Yearly need 3,000: the closure at the lower end of a small air cylinder, which also seats the piston's return spring.

Measure from the upper face of the retaining ring (DIN 472, 12 x 1) that holds it, z upward. The housing's seat is 12 mm up to z=1.3, then 11 mm. A vent passage opens into the 11 mm part from z=4.2 and must stay free. An O-ring, 9 x 1 mm, seals the closure in the 11 mm seat.

The spring is 8.5 mm outside and 7.3 inside, stands at z=4 and presses with 6.5 to 7.5 N; keep it centred. The piston's nose comes down to z=8.25. Pressure in this room stays near atmospheric.

Service staff must be able to draw the closure out from below once the ring is off, against the grip of the O-ring.

With only 7.5 N of spring on it, strength decides nothing; the steps follow the seat. It is turned from 6061 bar and anodised.

An 11.92 mm flange, 1.2 mm thick, rests on the retaining ring. Above it a 10.92 mm plug ends at z=4, just under the vent passage, and serves as the spring's seat. The O-ring groove is 9.4 mm at its floor, which leaves 0.8 mm for the 1 mm cord in the 11 mm seat: a fifth of squeeze.

A 6.9 mm post centres the spring with 0.2 mm all round. It stops at z=7.5, so the piston's nose never reaches it.

For removal there is an M3 thread in the outer face: a screw serves as the puller. The post gives the hole its depth. With its drill point it ends about 1 mm short of the post's top, so the cover stays closed without another seal.

The part in CadQuery (millimetres):

```python
"""End cover."""

from math import radians, tan
import cadquery as cq

M3 = 3
M3_CORE = 2.5
TAP_RUN = 1.5  # core hole below a blind thread
DRILL_POINT = 140
EDGE = 0.2  # broken edges
LEAD_IN = 0.3  # where pieces enter one another
THREAD_MOUTH = 3.3
THREAD_DEPTH = 4.5
RING_SEAT_D = 12
COVER_SEAT_D = 11
NOSE_D = 6.9
COVER_FLANGE_T, COVER_H, COVER_PLAY = 1.2, 4, 0.08
POST_TOP = 7.5  # pilot of the spring; the piston stops short of it
COVER_GROOVE_D, COVER_GROOVE_Z, COVER_GROOVE_W = 9.4, 1.8, 1.4


def point_length(d):
    return d / 2 / tan(radians(DRILL_POINT / 2))


def tapped(depth, drill_depth, d=M3, core=M3_CORE, mouth=THREAD_MOUTH):
    """A blind thread with a 90 degree mouth and the drill's point, going up from z = 0."""
    return revolved(
        (0, 0), (mouth, 0), (d, (mouth - d) / 2), (d, depth), (core, depth),
        (core, drill_depth), (0, drill_depth + point_length(core)))


def revolved(*corners):
    """A round piece, from the (diameter, z) corners of its half section."""
    return (
        cq.Workplane("XZ")
        .polyline([(d / 2, z) for d, z in corners])
        .close()
        .revolve(360, (0, 0, 0), (0, 1, 0))
    )


flange_d, plug_d, groove_top = RING_SEAT_D - COVER_PLAY, COVER_SEAT_D - COVER_PLAY, COVER_GROOVE_Z + COVER_GROOVE_W
cover = revolved(
    (0, 0), (flange_d - 2 * EDGE, 0), (flange_d, EDGE), (flange_d, COVER_FLANGE_T), (plug_d, COVER_FLANGE_T),
    (plug_d, COVER_GROOVE_Z), (COVER_GROOVE_D, COVER_GROOVE_Z), (COVER_GROOVE_D, groove_top), (plug_d, groove_top),
    (plug_d, COVER_H - LEAD_IN), (plug_d - 2 * LEAD_IN, COVER_H), (NOSE_D, COVER_H),
    (NOSE_D, POST_TOP - LEAD_IN), (NOSE_D - 2 * LEAD_IN, POST_TOP), (0, POST_TOP))
# M3 thread for a puller
cover = cover.cut(tapped(THREAD_DEPTH, THREAD_DEPTH + TAP_RUN))

result = cover
```
